A track's tensioning fork straddles a stainless beam with 1 mm to spare on each side. Something has to fill that gap, so that the clamp bolts don't bend the fork plates, while the fork still slides when the bolts are slackened.

Two M12 bolts pass through, 70 mm apart on a level line, from slots in the fork plate into nuts welded inside the beam. Take the front bolt as datum. The beam's flat side ends 22 mm ahead of it, and its top edge there lies 27 mm above the bolt line. The fork plate is also stainless and slides up to 45 mm along the beam in all, under silt and brackish water. The actual gap varies with the welding. Quantity: 160 a year.

Stainless sliding on stainless under bolt pressure galls, so the piece between them is phosphor bronze. It is laser-cut flat from strip. The gap differs from frame to frame, and the same outline can be cut from another thickness; 0.91 mm suits the nominal 1 mm and leaves 0.09 mm to slide in.

The outline is 110 × 48 mm. It reaches 20 mm past each bolt, inside the 22 mm to the beam's front end, and 24 mm above the bolt line, under the beam's edge at 27 mm. Two 13.5 mm round holes take the M12 bolts, so the shim stays with the beam while the fork moves over it. The corners have a 4 mm radius.

CAD program (FreeCAD, mm):

```python
"""Fork shim. x runs to the rear along the bolt line; the front bolt is at x = 530, y = 0."""

import FreeCAD as App
import Part
from FreeCAD import Vector

CLEAR = {3: 3.4, 5: 5.5, 6: 6.6, 8: 9, 10: 11, 12: 13.5}
FORK_SHIM = 0.91
FORK_BOLT_YS = (530, 600)


def oblong(x0, x1, y0, y1, thickness, radius=2):
    """A plate on z = 0 with its four upright edges rounded."""
    plate = Part.makeBox(x1 - x0, y1 - y0, thickness, Vector(x0, y0, 0))
    upright = [e for e in plate.Edges if e.BoundBox.ZLength > thickness / 2]
    return plate.makeFillet(radius, upright)


thickness = FORK_SHIM
holes = [(y, 0, CLEAR[12]) for y in FORK_BOLT_YS]

piece = oblong(FORK_BOLT_YS[0] - 20, FORK_BOLT_YS[1] + 20, -24, 24, thickness, 4)
for x, y, d in holes:
    piece = piece.cut(Part.makeCylinder(d / 2, thickness + 2, Vector(x, y, -1)))

result = piece
Part.show(result)
```
